This is the belt case of a robot gripper and the piece its frame hangs from. Datum: underside, on the screw axis; mm.

Below:
- Drum: 56 pilot, six M6 at radius 63 from 30°, 6 dowel at (63, 0).
- Post: M10 at (124, ±11), 6 dowels at (97, ±11).
- Rods: 12 diameter at (8, ±85), entering 6, with M6 threads in their ends.
- Box: M6 at (−100, 2) and (−100, −16).
- Motor at (64, −92): 30 pulley hub, 4 of tensioning travel; plate screws M5 at (100, −106), (100, −51), (70, −52), (25, −92).

Above, at height 40, the lid:
- M8 at (98, −113), (99, −52), (96, −20), and at radius 71 at 60°, 120° and 180°; one from below at (−2, −114).
- 6 dowels at (98, −36), (84, 0).

Front cover: M4 at x = 42, heights 19 and 32. The belt runs from height 16.5 and must be reachable with a tension gauge. The post passes on 4 kN axially and 2 kN radially. We need 120 a year, without tooling money.

The post's 4 kN and the many located faces ask for a stiff, accurate floor. At 120 a year without tooling I mill it from 6061-T6 plate.

The floor is 14 mm thick, and 8 mm round the drum screws. Their 6 mm heads then end level with the thick floor, 2.5 mm under the belt. The walls are 7 mm, with bosses where lid screws and the rear lid dowel need metal.

The motor's opening is a slot 36 mm wide and 4 mm longer than that, so the pulley hub can move with the motor. A window in the front wall, 20 by 20 mm, lets in the belt gauge.

Rod seats are bored 12 mm, 6 mm deep. For the post's two dowels I ream one hole and mill one slot that points at it: the hole locates, the slot only clocks, and the scatter in their spacing binds nothing.

The model, in build123d:

```python
"""Housing."""

import math
from typing import NamedTuple
from build123d import *

def polar(radius, angle):
    return radius * math.cos(math.radians(angle)), radius * math.sin(math.radians(angle))


def circle_of(radius, count, start=0):
    return [polar(radius, start + 360 * k / count) for k in range(count)]


PITCH = {2: 0.4, 3: 0.5, 4: 0.7, 5: 0.8, 6: 1, 8: 1.25, 10: 1.5, 12: 1.75}
CLEARANCE = {2: 2.4, 3: 3.4, 4: 4.5, 5: 5.5, 6: 6.6, 8: 9, 10: 11}
LEAD_IN = 0.5
SLIP = 0.04  # added to the width of a dowel's slot, so that it slides over the dowel
DOWEL_GRIP = 0.02  # off the reamer, in the piece that keeps a dowel
DOWEL_DEPTH, DOWEL_RUN = 9, 1  # in the piece that slips onto a pair of dowels: one hole, and one slot that is so much longer than wide
FLANGE_Z = 520
ADAPTER_H = 35
LID_T = 15
HOUSING_H = 40
ADAPTER_Z = FLANGE_Z - ADAPTER_H
LID_Z = ADAPTER_Z - LID_T
HOUSING_Z = LID_Z - HOUSING_H
POST_SCREWS, POST_DOWELS = [(124, -11), (124, 11)], [(97, -11), (97, 11)]
ROD_D, ROD_X, ROD_Y, ROD_SEAT = 12, 8, 85, 6  # bought ground to h6, in H7 seats
RODS = [(ROD_X, -ROD_Y), (ROD_X, ROD_Y)]
DRUM_PILOT = (56, 3)
DRUM_SCREWS, DRUM_DOWEL, DRUM_DOWEL_D = circle_of(63, 6, 30), (63, 0), 6
MOTOR_AT = (64, -92)
MOTOR_ANGLE = math.degrees(math.atan2(MOTOR_AT[1], MOTOR_AT[0]))
BELT_TAKE_UP = 4
PINION_HOLE = 36
TENSION_SCREWS = [(100, -106), (100, -51), (70, -52), (25, -92)]
FRONT_Y, RIGHT_X, WALL_R, CORNER_R, WALL_T = -125, 110, 79, 15, 7
FLOOR_T, THIN_FLOOR_T = 14, 8
LEFT_CORNER = (-4, FRONT_Y + 6, 6)
RIGHT_CORNER = (RIGHT_X - CORNER_R, FRONT_Y + CORNER_R, CORNER_R)
EAR_X, EAR_W, EAR_R, EAR_ROOT_R, ROD_BOSS_R = 144, 52, 6, 12, 11
BOX_SCREWS, BOX_EAR_R, BOX_EAR_ROOT = [(-100, 2), (-100, -16)], 10, (-80, -41, -10)
SCREW_BOSS_R, LOBE_CIRCLE, LOBE_R, LOBE_SPREAD, CAVITY_R = 9, 62, 10, 13, 7
CORNER_SCREW, SIDE_SCREWS, UNDER_SCREW = (98, -113), [(99, -52), (96, -20)], (-2, -114)
REAR_SCREW_CIRCLE, REAR_SCREW_ANGLES = 71, (60, 120, 180)
LID_SCREWS = [CORNER_SCREW, *SIDE_SCREWS, *(polar(REAR_SCREW_CIRCLE, a) for a in REAR_SCREW_ANGLES)]
LID_DOWELS, LID_DOWEL_D = [(98, -36), (84, 0)], 6  # the second stands in a boss of the wall
CAVITY_CORNERS = [(-11, -95), (18, -111), (78, -111), (96, -93), (96, -71), (81, -24)]
WINDOW_X, WINDOW_H = (14, 34), 20  # for the belt gauge
COVER_WALL_SCREWS = [(42, 462), (42, 449)]
UP = (0, 0, 1)
DOWN = (0, 0, -1)
FRONT = (0, -1, 0)


def wrapped(circles):
    """The outline drawn anticlockwise round circles (x, y, r); a negative r is an inside corner, 0 a sharp one."""
    runs = []
    for (x1, y1, r1), (x2, y2, r2) in zip(circles, circles[1:] + circles[:1]):
        way = math.atan2(y2 - y1, x2 - x1) - math.acos(max(-1, min(1, (r1 - r2) / math.hypot(x2 - x1, y2 - y1))))
        runs.append(((x1 + r1 * math.cos(way), y1 + r1 * math.sin(way)), (x2 + r2 * math.cos(way), y2 + r2 * math.sin(way)), way))
    with BuildSketch() as sketch:
        with BuildLine():
            for (x, y, r), (_, arrive, way_in), (leave, end, way_out) in zip(circles, runs[-1:] + runs, runs):
                if math.dist(arrive, leave) > 1e-6:
                    middle = way_in + math.copysign((way_out - way_in) * math.copysign(1, r) % math.tau, r) / 2
                    ThreePointArc(arrive, (x + r * math.cos(middle), y + r * math.sin(middle)), leave)
                if math.dist(leave, end) > 1e-6:
                    Line(leave, end)
        make_face()
    return sketch.sketch


def rounded(corners):
    """An anticlockwise polygon of corners (x, y, r), each rounded with its own radius."""
    circles = []
    for before, (x, y, r), after in zip(corners[-1:] + corners, corners, corners[1:] + corners[:1]):
        a, b = (Vector(x, y) - Vector(*before[:2])).normalized(), (Vector(*after[:2]) - Vector(x, y)).normalized()
        centre = Vector(x, y) + (b - a) * (r / abs(a.cross(b).Z))
        circles.append((centre.X, centre.Y, math.copysign(r, a.cross(b).Z)))
    return wrapped(circles)


def rectangle(x, y, r=0):
    return rounded([(x[0], y[0], r), (x[1], y[0], r), (x[1], y[1], r), (x[0], y[1], r)])


def half_section(corners):
    """Half of a turned section on the XZ plane, from corners (radius, z) or (radius, z, chamfer)."""
    points = []
    for before, corner, after in zip(corners[-1:] + corners, corners, corners[1:] + corners[:1]):
        here = Vector(*corner[:2])
        points += [here + (Vector(*other[:2]) - here).normalized() * corner[2] for other in (before, after)] if len(corner) > 2 else [here]
    with BuildSketch(Plane.XZ) as sketch:
        with BuildLine():
            Polyline(*points, close=True)
        make_face()
    return sketch.sketch


def layer(sketch, z0, z1, mode=Mode.ADD):
    extrude(Pos(0, 0, z0) * sketch, amount=z1 - z0, dir=UP, mode=mode)


def level(points, z):
    return [(x, y, z) for x, y in points]


class HoleRow(NamedTuple):
    """Holes of one kind and size; way points out of their mouths."""
    kind: str
    d: float
    depth: float
    through: bool
    mouths: list
    way: tuple
    pitch: float = 0


def sink(row, wall):
    """Cuts a row of holes, whose wall is given as (radius, depth) from the mouth inward; the floor is flat unless the wall ends on the axis."""
    floor = [(0, -wall[-1][1])] if wall[-1][0] else []
    cutter = Solid.revolve(half_section([(0, 0), *((r, -depth) for r, depth in wall), *floor]).face(), 360, Axis.Z)
    with Locations(*(Plane(mouth, z_dir=row.way) for mouth in row.mouths)):
        add(cutter, mode=Mode.SUBTRACT)


def drilled(mouths, way, d, depth):
    sink(HoleRow("drill", d, depth, True, mouths, way), [(d / 2, 0), (d / 2, depth)])


def tapped(mouths, way, m, depth, through=False, pitch=None):
    """depth: the wall of a through hole, or how far the screw goes into a blind one."""
    pitch = pitch or PITCH[m]
    if not through:
        depth = math.ceil(2 * depth + 3 * pitch) / 2
    core = [] if through else [((m - pitch) / 2, depth), ((m - pitch) / 2, depth + 2 * pitch)]
    sink(HoleRow("tap", m, depth, through, mouths, way, pitch), [(m / 2, 0), (m / 2, depth), *core])


def reamed(mouths, way, d, depth, through=False):
    pilot = [] if through else [(d / 2 - 0.1, depth), (d / 2 - 0.1, depth + 1)]
    sink(HoleRow("ream", d, depth, through, mouths, way), [(d / 2 + LEAD_IN, 0), (d / 2, LEAD_IN), (d / 2, depth), *pilot])


def dowel_seats(slot, hole, way, d, depth=DOWEL_DEPTH):
    """For a pair of dowels: the reamed hole locates the piece, and the slot, which points at it, only clocks it."""
    reamed([hole], way, d, depth)
    with BuildPart() as cutter:
        with BuildSketch():
            SlotCenterToCenter(DOWEL_RUN, d + SLIP)
        extrude(amount=depth)
        with BuildSketch():
            SlotCenterToCenter(DOWEL_RUN, d + SLIP + 2 * LEAD_IN)
        extrude(amount=LEAD_IN, taper=45)
    with Locations(Plane(slot, x_dir=Vector(hole) - Vector(slot), z_dir=-Vector(way))):
        add(cutter.part, mode=Mode.SUBTRACT)


def bored(mouths, way, d, depth, through=False):
    """An H7 seat with a flat floor, or right through with a lead-in at both ends."""
    far = [(d / 2, depth - LEAD_IN), (d / 2 + LEAD_IN, depth)] if through else [(d / 2, depth)]
    sink(HoleRow("bore", d, depth, through, mouths, way), [(d / 2 + LEAD_IN, 0), (d / 2, LEAD_IN), *far])


def cavity_lobes(angles):
    """The housing's cavity round the drum's screws, with a boss wherever a lid screw follows."""
    circles = []
    for angle in angles:
        circles += [(*polar(LOBE_CIRCLE, angle + way * LOBE_SPREAD), LOBE_R) for way in (-1, 1)]
        if angle + 30 in REAR_SCREW_ANGLES:
            circles.append((*polar(REAR_SCREW_CIRCLE, angle + 30), -SCREW_BOSS_R))
    return circles


corner = [(*at, CAVITY_R) for at in CAVITY_CORNERS]
under, front, side, dowel = [(*at, -SCREW_BOSS_R) for at in (UNDER_SCREW, CORNER_SCREW, SIDE_SCREWS[0], LID_DOWELS[1])]
with BuildPart() as part:
    layer(wrapped([
        LEFT_CORNER, RIGHT_CORNER, (RIGHT_X + EAR_ROOT_R, -EAR_W / 2 - EAR_ROOT_R, -EAR_ROOT_R),
        *((EAR_X - EAR_R, way * (EAR_W / 2 - EAR_R), EAR_R) for way in (-1, 1)), (*RODS[1], ROD_BOSS_R), (0, 0, WALL_R),
        *((*at, BOX_EAR_R) for at in BOX_SCREWS), BOX_EAR_ROOT, (0, 0, WALL_R)]), 0, FLOOR_T)
    layer(wrapped([LEFT_CORNER, RIGHT_CORNER, (*LID_DOWELS[0], RIGHT_X - LID_DOWELS[0][0]), (*SIDE_SCREWS[1], SCREW_BOSS_R + 1), (0, 0, WALL_R)]), FLOOR_T, HOUSING_H)
    layer(wrapped([corner[0], under, *corner[1:3], front, *corner[3:5], side, corner[5], dowel, *cavity_lobes(range(30, 240, 60))]), FLOOR_T, HOUSING_H, Mode.SUBTRACT)
    layer(wrapped(cavity_lobes(range(30, 360, 60))), THIN_FLOOR_T, FLOOR_T, Mode.SUBTRACT)
    layer(rectangle(WINDOW_X, (FRONT_Y - WALL_T, FRONT_Y + 2 * WALL_T)), HOUSING_H - WINDOW_H, HOUSING_H, Mode.SUBTRACT)
    with BuildSketch():
        with Locations(MOTOR_AT):
            SlotCenterToCenter(BELT_TAKE_UP, PINION_HOLE, rotation=MOTOR_ANGLE)
    extrude(amount=FLOOR_T, mode=Mode.SUBTRACT)
    bored([(0, 0, 0)], DOWN, DRUM_PILOT[0], THIN_FLOOR_T, through=True)
    drilled(level(DRUM_SCREWS, 0), DOWN, CLEARANCE[6], THIN_FLOOR_T)
    reamed(level([DRUM_DOWEL], 0), DOWN, DRUM_DOWEL_D, THIN_FLOOR_T, through=True)
    drilled(level(RODS + BOX_SCREWS, 0), DOWN, CLEARANCE[6], FLOOR_T)
    bored(level(RODS, 0), DOWN, ROD_D, ROD_SEAT)
    drilled(level(POST_SCREWS, 0), DOWN, CLEARANCE[10], FLOOR_T)
    dowel_seats(*level(POST_DOWELS, 0), DOWN, LID_DOWEL_D)
    tapped(level(TENSION_SCREWS, 0), DOWN, 5, 9)
    drilled(level([UNDER_SCREW], 0), DOWN, CLEARANCE[8], HOUSING_H)
    tapped(level(LID_SCREWS, HOUSING_H), UP, 8, 15)
    reamed(level(LID_DOWELS, HOUSING_H), UP, LID_DOWEL_D - DOWEL_GRIP, 8)
    tapped([(x, FRONT_Y, z - HOUSING_Z) for x, z in COVER_WALL_SCREWS], FRONT, 4, WALL_T, through=True)

result = part.part
```
